Please design the sheet for a 180 long stator core; 540,000 sheets a year for 1,500 motors.

From the shaft's axis: the rotor inside is 103.4 in diameter, with eight magnet poles that put about 0.8 T in the gap at up to 133 Hz. The core is shrunk into a 169.75 bore, with 0.25 nominal interference. A 4 mm round key, centred on the core's rim at the bottom, clocks it.

Twelve coils, each of 84 turns of 1.12 wire, are wound in place by a needle that works in a 3 wide lane. Behind each coil's middle, at each end of the core, an insulating former is held by two 3.04 pegs, at 80 out and 4 to each side. Peak torque is 140 N m.

At 133 Hz, half-millimetre electrical steel keeps eddy losses modest, and this quantity pays for a progressive die. The strip carries bonding varnish, so the core needs no welds or rivets.

The bore is 105, which leaves 0.8 to the rotor. Each tooth collects flux from 27.5 of bore; at 0.8 T, a 14 wide tooth runs at 1.6 T. The yoke narrows to 7.9 behind the middle of each slot; it carries half a pole's flux, which peaks at about 0.58 of a tooth's, so it also runs at 1.6 T.

The teeth have parallel sides, so the slots widen outward. Two coil sides put 165 mm² of copper into about 415 mm², room enough for needle and insulation. The 3.5 slot opening passes the needle.

The 3 mm peg holes and the 4.3 key notch lie behind the middle of a tooth, where the yoke carries least flux. The outside is 170 for the shrink fit.

The model, in build123d:

```python
"""Stator lamination."""

import math
from build123d import *

SLOTS = 12
SHEET = 0.5
STATOR_D = 170
STATOR_BORE = 105
STATOR_KEY_AT = (0, -STATOR_D / 2)
STACK_NOTCH_D = 4.3
TOOTH_W, TOOTH_ROOT, TIP_BACK, SLOT_OPENING, SLOT_R = 14, 74.5, 55, 3.5, 1
HALF_SLOT = 180 / SLOTS
PEG_AT = (80, 4)
PEG_HOLE = 3


def polar(r, angle):
    return r * math.cos(math.radians(angle)), r * math.sin(math.radians(angle))


def turned_by(point, angle):
    c, s = polar(1, angle)
    return point[0] * c - point[1] * s, point[0] * s + point[1] * c


def outline(corners, plane=Plane.XY):
    """A closed outline through corners (x, y) or (x, y, radius)."""
    with BuildSketch(plane) as sketch:
        Polygon(*[c[:2] for c in corners], align=None)
        for x, y, radius in [c for c in corners if len(c) > 2]:
            fillet(sketch.vertices().sort_by_distance((x, y, 0))[0], radius)
    return sketch.sketch


def beside_slot(u, v):
    """A point u along the next tooth and v off its middle, seen from the slot."""
    return turned_by((u, -v), HALF_SLOT)


def mirrored(corners):
    """Half an outline that ends on the x axis, and its other half."""
    return corners + [(c[0], -c[1], *c[2:]) for c in reversed(corners[:-1])]


def slot_wall(inset):
    root, flank, radius = TOOTH_ROOT - inset, TOOTH_W / 2 + inset, SLOT_R - inset
    return [(*beside_slot(root, flank), radius), (root / polar(1, HALF_SLOT)[0], 0, radius)]


def slot_corners():
    c, s = polar(1, HALF_SLOT)
    return mirrored([(STATOR_BORE / 2 - 1.5, SLOT_OPENING / 2), (TIP_BACK, SLOT_OPENING / 2),
                     (TIP_BACK, (TIP_BACK * s - TOOTH_W / 2) / c), *slot_wall(0)])


def peg_places():
    return [(PEG_AT[0], side * PEG_AT[1]) for side in (-1, 1)]


with BuildPart() as lamination:
    with BuildSketch():
        Circle(STATOR_D / 2)
        Circle(STATOR_BORE / 2, mode=Mode.SUBTRACT)
        with PolarLocations(0, SLOTS, HALF_SLOT):
            add(outline(slot_corners()), mode=Mode.SUBTRACT)
        with Locations(STATOR_KEY_AT):
            Circle(STACK_NOTCH_D / 2, mode=Mode.SUBTRACT)
        with PolarLocations(0, SLOTS), Locations(*peg_places()):
            Circle(PEG_HOLE / 2, mode=Mode.SUBTRACT)
    extrude(amount=SHEET)

result = lamination.part
```
